- Job: close the round nose of a small black camera quadcopter, hold its camera and give the craft a face that stands out.
- Datum: the camera's axis, and a plane just ahead of the housing's inner rib. The rib's face is drafted, and lies 0.14 mm behind the plane at top and bottom and 0.25 mm at the sides. The rib has a 20.6 mm hole.
- Housing, in two halves that close round this part: inside diameter 23.6 mm at 0.5 mm ahead of the datum, narrowing to a 22.4 mm opening at 1.3 mm. The front edge is at 2.5 mm. Notches at both sides are 22.9 mm across and 6.6 mm high.
- Camera: base 8 x 8 x 2.8 mm with its front face at 5.2 mm; barrel 5.8 mm in diameter, ending at 7.2 mm. A flat cable leaves its back.
- Load: a hard landing pulls on the 0.3 g camera with about 0.12 N.
- Indoor use, knocks against walls; 100,000 needed a year.

The housing closes round this part, so it needs no screws. A 23.4 mm flange sits behind the 22.4 mm opening, with the rib 0.14 to 0.25 mm behind it. Two keys, 22.7 mm across and 6.4 mm high, sit in the side notches and stop it turning, which keeps the picture level.

I mould it in ABS with a wall of about 1 mm, and spray it grey to set it off from the black housing. Everything draws along the camera's axis. With a 6.1 mm hole right through, the ring round the lens would be 2 mm thick, twice the wall, and its face could sink as it cools. So the hole widens to 8 mm from 6.2 mm ahead of the datum to the ring's face, which leaves the ring about 1.1 mm thick, and 1 mm of floor in front of the camera's base.

Inside, a square pocket 1.4 mm deep leaves about 0.15 mm round the camera's base. That squares it up, and glue is ample for 0.12 N. The barrel passes a 6.1 mm opening in that floor, and a raised ring surrounds it. The ring's face is at 7.7 mm, 0.5 mm ahead of the barrel, so a flat wall touches the ring and not the lens. Two small ears flank the ring.

CAD program (CadQuery, mm):

```python
"""Bezel."""

import cadquery as cq

WALL = 1
DRAFT = 1
BEZEL_R = 11.1
FLANGE_R, FLANGE_LAND, FLANGE_H = 11.7, 0.5, 1.3
BAND = [(BEZEL_R - 0.03, 2.8), (10.6, 3.6), (10.2, 3.7)]
DOME_MID = (7.9, 5.55)
EYE_R, EYE_Z, EYE_FACE, EYE_D = 5.1, 6.8, 7.7, 6.1
RECESS_D, RECESS_Z = 8, 6.2  # keeps the ring round the lens near the wall's thickness, against sinking
EAR_SPAN, EAR_W, EAR_Z = 14.4, 1.5, 7.5
KEY_X, KEY_W, KEY_H = 11.35, 6.4, 2.3  # two keys stop it turning
CAMERA_W, CAMERA_T, CAMERA_Z = 8, 2.8, 2.4  # base of an 8 x 8 OV2640 module
CAMERA_PLAY, POCKET_H = 0.25, 1.4


def turned(points):
    """A ring or plug about z from (r, z) corners."""
    return cq.Workplane("XZ").polyline(points).close().revolve(360, (0, 0, 0), (0, 1, 0))


def bezel_outside():
    body = (
        cq.Workplane("XZ")
        .polyline([(0, EYE_FACE), (0, 0), (FLANGE_R, 0), (FLANGE_R - 0.01, FLANGE_LAND), (BEZEL_R, FLANGE_H), *BAND])
        .threePointArc(DOME_MID, (EYE_R + 0.1, EYE_Z))
        .lineTo(EYE_R, EYE_FACE)
        .close()
        .revolve(360, (0, 0, 0), (0, 1, 0))
        .faces(">Z")
        .edges()
        .fillet(0.25)
    )
    keys = cq.Workplane("XY").rect(2 * KEY_X, KEY_W).extrude(KEY_H, taper=DRAFT)
    recess = turned([(0, RECESS_Z), (RECESS_D / 2, RECESS_Z), (RECESS_D / 2 + 0.04, EYE_FACE + 0.5), (0, EYE_FACE + 0.5)])
    return body.union(bezel_ears()).union(keys).cut(recess)


def bezel_ears():
    return (
        cq.Workplane("XY", origin=(0, 0, EYE_Z - 1.6))
        .slot2D(EAR_SPAN, EAR_W)
        .extrude(EAR_Z - EYE_Z + 1.6, taper=DRAFT)
        .edges(">Z")
        .fillet(0.5)
    )


def bezel_room():
    """The bezel's hollow, the square pocket for the camera and the lens opening."""
    r, seat = BEZEL_R - WALL, CAMERA_Z + CAMERA_T
    pocket = CAMERA_W + CAMERA_PLAY
    hollow = (
        cq.Workplane("XZ")
        .polyline([(0, EYE_Z - 0.3), (0, 0), (r + 0.05, 0), (r, 2.35), (r - 0.5, 2.8)])
        .threePointArc((DOME_MID[0] - 0.55, DOME_MID[1] - 0.85), (EYE_D / 2 + 0.6, EYE_Z - 0.3))
        .close()
        .revolve(360, (0, 0, 0), (0, 1, 0))
    )
    frame_w = pocket + 2 * WALL + 0.5
    frame = (
        cq.Workplane("XY", origin=(0, 0, EYE_Z))
        .placeSketch(cq.Sketch().rect(frame_w, frame_w).vertices().fillet(0.8))
        .extrude(seat - POCKET_H - EYE_Z, taper=DRAFT)
    )
    camera = (
        cq.Workplane("XY", origin=(0, 0, seat - POCKET_H - 1))
        .rect(pocket + 0.1, pocket + 0.1)
        .extrude(POCKET_H + 1, taper=DRAFT)
    )
    lens = turned([
        (0, seat - 1),
        (EYE_D / 2 + 0.2, seat - 1),
        (EYE_D / 2 + 0.2, seat),
        (EYE_D / 2, seat + 0.3),
        (EYE_D / 2 - 0.03, EYE_FACE + 0.5),
        (0, EYE_FACE + 0.5),
    ])
    return hollow.cut(frame).union(camera).union(lens)


result = bezel_outside().cut(bezel_room())
```
